- Grip and end stop for the sliding bar of a hand-tightened clamp screw.
- The bar is 6 mm in diameter. It ends in a square shoulder and a knurled pin, 5.03 mm in diameter and 5 mm long.
- The bar slides in a 6.2 mm hole through a 13 mm screw head. This piece must never enter far enough to jam or pass through.
- A hand pushes on it sideways with up to 155 N and slides it against the head many times a day.
- It must stay on for good without a separate fastener, and be comfortable for a bare, wet hand.
- One per clamp, 1,000 a year.

A ball has no edges for the hand and rests on the 6.2 mm hole's rim in the same way however it is turned. I make it 11 mm in diameter and cut a flat 4.6 mm from its centre. That leaves a face 6.0 mm across, flush with the bar.

The hole is reamed to 5 mm, which gives 0.03 mm of interference on the knurled pin. It is reamed 5.5 mm deep, so the 5 mm pin never bottoms and the shoulder seats. A 0.25 mm lead-in starts the pin straight. The drill goes on to 6.2 mm, and 2.5 mm of steel remains beyond its point.

The stresses are low, so free-cutting steel turned from bar is enough. It is tumbled and zinc plated.

The part in build123d (millimetres):

```python
"""Handle end."""

from build123d import *

HANDLE_END_D = 11
HANDLE_END_FACE = 4.6
HANDLE_PIN_D, HANDLE_PIN_L = 5, 5
HANDLE_SEAT = (HANDLE_PIN_D, HANDLE_PIN_L + 0.5, 4.8, HANDLE_PIN_L + 1.2)  # reamer, its depth, drill, its depth
DOWN = (Align.CENTER, Align.CENTER, Align.MAX)


def outline(points, plane=Plane.XZ):
    """A face through (u, v) or (u, v, corner radius); on XZ it is a half section to revolve about Z."""
    face = Face(Wire.make_polygon([p[:2] for p in points]))
    for u, v, r in (p for p in points if len(p) == 3):
        face = face.fillet_2d(r, [face.vertices().sort_by_distance((u, v, 0))[0]])
    return plane * (face if face.normal_at().Z > 0 else -face)


def blind_hole(d, depth, core=None, core_depth=None, lead_in=0):
    """A drilled hole down from z = 0 with its point; with core, a thread or reamed length of d and the drilled hole below it."""
    r, end = (core or d) / 2, core_depth or depth
    mouth = [(d / 2 + lead_in, 0)] if lead_in else []
    steps = [(d / 2, -depth), (r, -depth)] if core else []
    return Solid.revolve(outline([(0, 0), *mouth, (d / 2, -lead_in), *steps, (r, -end), (0, -end - 0.6 * r)]), 360, Axis.Z)


d = HANDLE_END_D
face = HANDLE_END_FACE

with BuildPart() as ball:
    Sphere(d / 2)
    split(bisect_by=Plane.XY.offset(-face))
    with Locations(Pos(0, 0, -face) * Rot(180, 0, 0)):
        add(blind_hole(*HANDLE_SEAT), mode=Mode.SUBTRACT)
        Cone(0, HANDLE_PIN_D / 2 + 0.25, HANDLE_PIN_D / 2 + 0.25, align=DOWN, mode=Mode.SUBTRACT)

result = ball.part
```
